- Eight a year; each closes the steering gear housing at one corner of a rover and carries its sensors.
- Datum: steering axis and the housing's top face; x toward the open end, z up, in mm.
- The housing is 30 wide, from x = -15 to 49, with 6 mm corners at the nose. It has M2.5 threads at (17.5, ±10.7).
- Its end at x = 49 is open from the top down to a 3 mm floor, which stands on the foot at z = -46. A motor, 21.8 in diameter, sticks out there to x = 59, with its axis at z = -29. The lid goes on after the motor.
- Below: a potentiometer centred on the axis, with M2 threads at (0, ±9.3).
- Above: a proximity sensor 51 × 14 × 15, from x = -15 to 36. Its two M2.5 screws pass through at x = 24 and 32 and need threads here.
- The sensors weigh under 25 g. Sun, sand and dust.

Two openings at right angles, top and end, call for one sheet with one fold. I cut it from 1.5 mm 5052-H32 and bend the end wall down to 1 mm above the foot.

The motor is already in place when the lid goes on, so a round hole in that wall would not pass it. A slot 23 mm wide, open at the bottom, drops over the motor with 0.6 mm to spare on each side. The wall stands 1.5 mm off the housing's end.

The top is the potentiometer's mounting plate, so its two screw holes are placed from the steering axis like the lid's own. The sheet is too thin for a sound M2.5 thread, so the sensor's screws get clinch nuts, pressed into 4.2 mm holes from below. The nose corners follow the housing's 6 mm radius.

The model, in OpenSCAD:

```openscad
// Steering lid.

$fn = 96;
eps = 0.01;

CLEAR_2 = 2.4;
CLEAR_2_5 = 2.9;
SHEET = 1.5;  // links, chassis and brackets; inside bends have a radius of one thickness
CLINCH_HOLE = 4.2;  // for M2.5 and M3 nuts and M3 standoffs
MOTOR_D = 22;
STEER_W = 30;
STEER_H = 46;
STEER_NOSE = -15;
STEER_TAIL = 49;
STEER_MOTOR_Z = 17;
POT_SCREW_Y = 9.3;
LID_SCREWS = [[17.5, -10.7], [17.5, 10.7]];
SENSOR_SCREWS = [[24, 0], [32, 0]];

wall = STEER_TAIL + 1.5 * SHEET;
nose_r = 6;

function arc(c, r, from, to, n = 24) =
    [for (i = [0:n]) let (a = from + (to - from) * i / n) c + r * [cos(a), sin(a)]];

// The section of the folded strip, x along the lid and y up
module strip() {
    bend = [STEER_TAIL, -SHEET];
    polygon(concat(
        [[STEER_NOSE - 1, 0]],
        arc(bend, SHEET, 90, 0),
        [[wall - SHEET / 2, 1 - STEER_H], [wall + SHEET / 2, 1 - STEER_H]],
        arc(bend, 2 * SHEET, 0, 90),
        [[STEER_NOSE - 1, SHEET]]
    ));
}

// The lid from above, with a rounded nose
module plan() {
    hull() {
        for (side = [-1, 1])
            translate([STEER_NOSE + nose_r, side * (STEER_W / 2 - nose_r)])
                circle(r = nose_r);
        translate([0, -STEER_W / 2])
            square([wall + SHEET, STEER_W]);
    }
}

module holes(points, d) {
    for (p = points)
        translate([p[0], p[1], -eps])
            cylinder(d = d, h = SHEET + 2 * eps);
}

module lid() {
    difference() {
        intersection() {
            rotate([90, 0, 0])
                linear_extrude(STEER_W + 2, center = true)
                    strip();
            translate([0, 0, -STEER_H])
                linear_extrude(STEER_H + 2 * SHEET)
                    plan();
        }

        // drops over the motor
        translate([wall, 0, -STEER_H])
            rotate([90, 0, 90])
                linear_extrude(2 * SHEET, center = true)
                    hull()
                        for (side = [-1, 1])
                            translate([0, side * STEER_MOTOR_Z])
                                circle(d = MOTOR_D + 1);

        holes(LID_SCREWS, CLEAR_2_5);
        holes([[0, -POT_SCREW_Y], [0, POT_SCREW_Y]], CLEAR_2);
        holes(SENSOR_SCREWS, CLINCH_HOLE);
    }
}

lid();
```
